- Guides the carriage of an overhead gantry. One continuous run of 8,050 mm lies on each side of the main beam, made of several of these.
- Datum: the beam's side face. The beam is an S355 tube with a butt joint at 4,025 mm.
- Rollers 81.8 mm in diameter run inside, between an upper and a lower surface, with 0.2 mm of play. Each tyre covers 3 to 30 mm from the inner side surface.
- Small side rollers press on that inner surface.
- A roller loads the upper or lower surface with 10 kN, at up to 2.5 m/s.
- Room: 120 mm high, from the beam's top, where stop pads lie, down to the posts under the run; and 52 mm out from the beam, where the carriage's felts and oilers pass.
- Chips and coolant mist; the surfaces are oiled.
- Long-bed machining is available for the joined beam.
- 180 a year.

The rollers need two parallel surfaces and a back to run against, so the part is a channel with its web on the beam. It needs 20 mm walls before the last cut, and no standard channel has them: a UPN 120 has a 7 mm web and 9 mm flanges. So each length is roughed from S355 flat bar, 120 x 50, with a groove 80 mm wide and 30 mm deep, and welds directly to the tube.

Welding bends it, so it is sawn and roughed first and its inside milled to size only on the finished beam, across the joints. This last cut takes only 1 mm off each face, so the welded beam must first be straightened to within 1 mm over its length. The cut leaves 82 mm between flanges and a 19 mm web. The inside is 31 mm deep, so the tyre runs fully on the flange with 1 mm to spare.

Three lengths of 2,683 mm make up each side. The middle one bridges the tube's butt joint, so no channel joint lies on it. A 19 mm flange loaded 16.5 mm from the web sees about 46 MPa, if 60 mm of its length carries the wheel. The harder limit is contact: about 600 MPa under the tyre, close to what S355 bears unhardened. Wear must be tested.

CAD program (CadQuery, mm):

```python
"""Track. Its length runs along z and x points up; its back, on the beam's side face, is y = 0."""

import cadquery as cq

SPAN = 7750
BEAM_OVER = 150
BEAM_L = SPAN + 2 * BEAM_OVER  # two tubes butt welded, for the saw's 6 m
TRACK = (120, 50, 20)
TRACK_GAP, TRACK_WEB = 82, 19  # milled inside, across the butt welds, once the beam is welded
TRACK_L = BEAM_L / 3  # three lengths a side, butt welded

w, h, _ = TRACK
result = (
    cq.Workplane("XY")
    .moveTo(-w / 2, 0)
    .lineTo(w / 2, 0)
    .lineTo(w / 2, h)
    .lineTo(TRACK_GAP / 2, h)
    .lineTo(TRACK_GAP / 2, TRACK_WEB)
    .lineTo(-TRACK_GAP / 2, TRACK_WEB)
    .lineTo(-TRACK_GAP / 2, h)
    .lineTo(-w / 2, h)
    .close()
    .extrude(TRACK_L)
)
```
